An arm carries one motor of a racing quadcopter out from the body.

Distances run in mm along the arm from its inner bolt:
- The root is clamped between two flat plates 25 apart by M8 bolts at 0 and 61. Sleeves inside take the clamping force.
- The motor's axis is at 300, upright. It sits on top, on a 2 mm plate bonded to the arm, with four M3 screws on a 20 x 15 rectangle (20 along the arm), driven from below with heads 5.5 across. The heads bear on a second 2 mm plate, 22 wide, bonded inside the arm under its upper wall.
- A round seal, 13 across, brings three motor leads down at 281. They run inside the arm to its root.
- An insert 22.2 square slides into the root.
- Thrust is 85 N upwards at the motor.
- No more than 70 g.
- The workshop keeps no carbon laminate.
- It must suit all four corners. 1,000 a year.

Leads inside, a flat seat on top and low weight all point to square tube. Phenolic laminate tube, 25 mm outside with a 1.2 mm wall, leaves a 22.6 mm bore and weighs about 59 g at 370 mm. It is sawn to length, slotted from the motor side and drilled from both sides.

The worst section is at the outer bolt, 239 mm from the motor. With the 8.2 mm holes taken out, I is about 8,000 mm⁴, and 85 × 239 × 12.5/8,000 gives 32 MPa. Stiffness is the weak side: at 7.5 GPa the motor end rises about 6 mm at full thrust.

The motor screws pass 3.4 mm holes in the upper wall. The lower wall has 6.5 mm holes, so that heads and driver go through. All holes lie symmetrically about the arm's centre line, so one part serves every corner. The tube runs 60 mm past the motor and ends in an 8.5 mm slot in its upper wall.

CAD program (CadQuery, mm):

```python
"""Arm."""

import cadquery as cq

TUBE, TUBE_WALL, ARM_LENGTH = 25, 1.2, 370
BOLT_PITCH, MOTOR_REACH, ARM_HEEL = 61, 300, 10
ARM_TIP = ARM_LENGTH - ARM_HEEL
TIP_SLOT_W, TIP_SLOT_L = 8.5, 26
BOLT_HOLE = 8.2
M3_HOLE = 3.4
CORNERS = [(1, -1), (-1, -1), (-1, 1), (1, 1)]  # signs of x and y for the four motor screws
MOUNT_PITCH = (20, 15)  # four M3 on a 25 mm circle
DRIVER_HOLE = 6.5
SEAL_D = 13
SEAL_X = -19
MOUNT = [(sx * MOUNT_PITCH[0] / 2, sy * MOUNT_PITCH[1] / 2) for sx, sy in CORNERS]

arm = (
    cq.Workplane("YZ", origin=(-ARM_HEEL, 0, 0))
    .rect(TUBE, TUBE)
    .rect(TUBE - 2 * TUBE_WALL, TUBE - 2 * TUBE_WALL)
    .extrude(ARM_LENGTH)
    .copyWorkplane(cq.Workplane("XY"))
    .pushPoints([(0, 0), (BOLT_PITCH, 0)])
    .circle(BOLT_HOLE / 2)
    .cutBlind(TUBE, both=True)
    .pushPoints([(ARM_TIP, 0)])
    .slot2D(2 * TIP_SLOT_L, TIP_SLOT_W)
    .cutBlind(TUBE)
    .pushPoints([(MOTOR_REACH + SEAL_X, 0)])
    .circle(SEAL_D / 2)
    .cutBlind(TUBE)
    .center(MOTOR_REACH, 0)
    .pushPoints(MOUNT)
    .circle(M3_HOLE / 2)
    .cutBlind(TUBE)
    # the motor screws and their driver pass the lower wall
    .pushPoints(MOUNT)
    .circle(DRIVER_HOLE / 2)
    .cutBlind(-TUBE)
)

result = arm
```
